- The turning top of a drone's rotor motor. It joins magnet ring, shaft and propeller.
- Datum: the face that the propeller's lower plate sits on, z = 0, up positive; all on the shaft's axis.
- Propeller: four M4 screws on a 31 mm circle.
- Shaft: 12.03 mm, pressed in from above; its 16 mm head rests on the datum face.
- Upper bearing: inner ring 12 to 17.1 mm across, top at z = −16, to be clamped by this part. Around it a fixed lip, 23 mm bore, rises to z = −14.
- Magnet ring: steel, 92.6 mm bore, 96 mm outside, top edge at z = −10, glued on. The magnets inside it leave 89 mm and reach up to z = −13.5.
- Windings: fixed, 54 to 83 mm across, top at z = −10.5. They need cooling air.
- Load: 217 N up and 8.7 N m, at up to 4,000 rpm.
- Dust and spray.
- Annual need: 12,000.

This is a spoked disc with four accurate seats. I die-cast it in A380 for the spokes and turn bore, hub face, ring seat and the hub's lower end afterwards so that they run true. The screw holes are tapped in a jig, and the casting is painted.

Thrust goes from the hub face into the shaft's head, so the press fit need not hold it. The hub runs down 16 mm to clamp the bearing's inner ring, and its nose is slim enough to pass the fixed lip. The M4 threads have 7 mm of metal.

A 3 mm deep spigot centres the magnet ring. Its glue sees 188 N over 872 mm², about 0.2 MPa.

The disc is 3.5 mm thick and clears the windings by 1 mm. Six windows above them let air through. The spokes between are about 10 mm wide; each takes 34 N of the torque, and over 16 mm that bends it to about 9 MPa.

The part in CadQuery (millimetres):

```python
"""Bell. Here the brief's datum face lies at z = 76, up positive."""

import cadquery as cq

BOND = 0.06  # the play of a bonded seat
MOTOR_D = 96
BELL_Z = 66
HUB_Z = 76
REGISTER_Z = 29
BEARING = (12, 28, 8)  # 6001
PRELOAD_SPRING = (27.6, 22, 1.5)  # as fitted; it takes up the stack and presses both bearings toward the lip
BEARING_Z = (REGISTER_Z + PRELOAD_SPRING[2], 52)
IRON_D = 92.6
PROP_PCD = 31
PROP_BOSS_D = 42
WINDOWS = 6


def half_section(points):
    """The section of a round piece, from corners (diameter, height)."""
    return cq.Workplane("XZ").polyline([(d / 2, z) for d, z in points]).close()


BELL_FOOT = BEARING_Z[1] + BEARING[2]
BELL_SPIGOT = BELL_Z - 3
BELL_TOP = BELL_Z + 4
RING_SEAT = [(IRON_D - BOND - 0.6, BELL_SPIGOT), (IRON_D - BOND, BELL_SPIGOT + 0.3), (IRON_D - BOND, BELL_Z), (MOTOR_D, BELL_Z)]


def bell_windows(down_to):
    outline = (
        cq.Sketch()
        .polygon([(25, -8.5), (39, -16), (41.5, 0), (39, 16), (25, 8.5), (25, -8.5)])
        .vertices("<X or <Y or >Y")
        .fillet(3)
        .reset()
        .vertices(">X")
        .fillet(30)
        .reset()
    )
    window = cq.Workplane("XY", origin=(0, 0, BELL_TOP)).placeSketch(outline).extrude(down_to - BELL_TOP, taper=4)
    return [window.rotate((0, 0, 0), (0, 0, 1), 360 * k / WINDOWS) for k in range(WINDOWS)]


rim = [*RING_SEAT, (MOTOR_D, BELL_TOP - 1), (MOTOR_D - 2, BELL_TOP)]
bore = [(BEARING[0], HUB_Z), (BEARING[0], BELL_FOOT)]

bell = half_section([
    (16.4, BELL_FOOT), (17, BELL_SPIGOT), (20, BELL_SPIGOT + 1), (21, HUB_Z - 7), (36, HUB_Z - 7),
    (41, BELL_Z + 0.5), (IRON_D - 5.6, BELL_Z + 0.5), (IRON_D - 5, BELL_SPIGOT), *rim,
    (PROP_BOSS_D + 2, BELL_TOP), (PROP_BOSS_D, BELL_TOP + 1), (PROP_BOSS_D - 0.4, HUB_Z), *bore,
]).revolve(360, (0, 0, 0), (0, 1, 0))

for window in bell_windows(BELL_Z):
    bell = bell.cut(window)

prop_screws = (
    cq.Workplane("XY", origin=(0, 0, BELL_Z))
    .polarArray(PROP_PCD / 2, 45, 360, 4)
    .circle(4 / 2)
    .extrude(HUB_Z - BELL_Z)
)

result = bell.cut(prop_screws)
```
